A press brake's back gauge slides on two of these tubes, 600 a year, each held only at its front, with about 250 N of carriage and beam on it and a rearward push taken as 1.8 kN, 248 mm above it. From the rear end, an end plate covers 0 to 35 mm and is held by M8 screws from above and from one side at 17.5; the carriage, on two bronze bushes bored 50.02 mm, works between 45 and 738; and a bracket grips 825 to 860 in a 49.92 mm press seat, with an M8 screw from the side at 842.5. On the right tube only, a collar covers 763 to 778 with an M8 screw from above at 770.5, and cables of 5.3 and 3.3 mm must enter from the outer side between collar and bracket and leave at the rear end; the shop is dusty.

Held at one end, the tube is a cantilever of 705 mm with the carriage at its rearmost place. With 50 mm outside and 34 inside, 250 N x 705 mm bends it at 18 N/mm² and lowers the carriage by about 0.6 mm. The push adds 1800 N x 248 mm / 9650 mm³ = 46 N/mm².

It is cut from seamless C45 tube, 860 mm long, and ground all along to 49.96 mm. One diameter then gives the bushes 0.06 mm of play and the bracket 0.04 mm of grip.

The clamping screws stand in dimples 3 mm deep, so thrust is taken by shape and not by friction alone: 1800 / (8 x 3) = 75 N/mm². Dimples on opposite sides let the same tube serve on the left, turned half round.

The cable slot, 56 x 14 mm, starts at 758 mm with its rounded edge, 20 beyond the carriage's reach. It lies in the side wall, where the load's bending stress is least. The cables bend over its edges, outside and inside, and over the bore's at the rear end. Sharp edges can cut into them, so all these are rounded to 1 mm.

CAD program (FreeCAD, mm):

```python
"""Guide tube, standing on its rear end at z = 0. On the right tube -y is up and -x the outer side; the left tube is turned half round.
The screws of bracket, end plate and collar stand in dimples, and take the thrust."""

import FreeCAD as App
import Part
from FreeCAD import Vector

SIDES = (-1, 1)  # opposite sides of the tube
SLIDING = 0.04
BED_T = 50
TUBE_D = 50
TUBE_BORE, DIMPLE_D, DIMPLE_FLOOR = 34, 8.2, TUBE_D / 2 - 3
GAUGE_PLATE_T, END_PLATE_Y = 35, -850
BRACKET_Y, GAUGE_END = -BED_T / 2 - GAUGE_PLATE_T, END_PLATE_Y - GAUGE_PLATE_T
CARRIAGE_Y = -262
CARRIAGE_L = 150
GAUGE_FORWARD = 40
BUFFER_LS = {1: 25, -1: 10}
COLLAR_T = 15
COLLAR_Y = CARRIAGE_Y + CARRIAGE_L / 2 + GAUGE_FORWARD + BUFFER_LS[1]


def slot(length, width, x, z, depth):
    """A slot along z, centred on y = 0, cut from x towards +x."""
    r, h = width / 2, length / 2
    s = h - r
    wire = Part.Wire([
        Part.LineSegment(Vector(x, r, z - s), Vector(x, r, z + s)).toShape(),
        Part.Arc(Vector(x, r, z + s), Vector(x, 0, z + h), Vector(x, -r, z + s)).toShape(),
        Part.LineSegment(Vector(x, -r, z + s), Vector(x, -r, z - s)).toShape(),
        Part.Arc(Vector(x, -r, z - s), Vector(x, 0, z - h), Vector(x, r, z - s)).toShape(),
    ])
    return Part.Face(wire).extrude(Vector(depth, 0, 0))


def dimple(x, y, z):
    """A flat-bottomed dimple at height z, on the side that (x, y) points to."""
    start = Vector(x * DIMPLE_FLOOR, y * DIMPLE_FLOOR, z)
    return Part.makeCylinder(DIMPLE_D / 2, TUBE_D - DIMPLE_FLOOR, start, Vector(x, y, 0))


tube_l = -BED_T / 2 - GAUGE_END
tube = Part.makeCylinder((TUBE_D - SLIDING) / 2, tube_l)
tube = tube.makeChamfer(1, [e for e in tube.Edges if isinstance(e.Curve, Part.Circle)])
tube = tube.cut(Part.makeCylinder(TUBE_BORE / 2, tube_l))
tube = tube.cut(slot(56, 14, -TUBE_D, BRACKET_Y - 38 - GAUGE_END, TUBE_D))  # cables run inside it
slot_edges = [e for e in tube.Edges if e.CenterOfMass.x < -1 and abs(e.Vertexes[0].X - e.Vertexes[-1].X) < 2]  # without the lines across the wall
bore_edge = [e for e in tube.Edges if isinstance(e.Curve, Part.Circle) and e.CenterOfMass.z < 0.5 and e.Curve.Radius < TUBE_BORE / 2 + 1]
tube = tube.makeFillet(1, slot_edges + bore_edge)  # the cables bend over these
for s in SIDES:
    tube = tube.cut(dimple(s, 0, BRACKET_Y + GAUGE_PLATE_T / 2 - GAUGE_END))
    tube = tube.cut(dimple(s, 0, GAUGE_PLATE_T / 2))
    tube = tube.cut(dimple(0, s, GAUGE_PLATE_T / 2))
tube = tube.cut(dimple(0, -1, COLLAR_Y + COLLAR_T / 2 - GAUGE_END))

result = tube
Part.show(result)
```
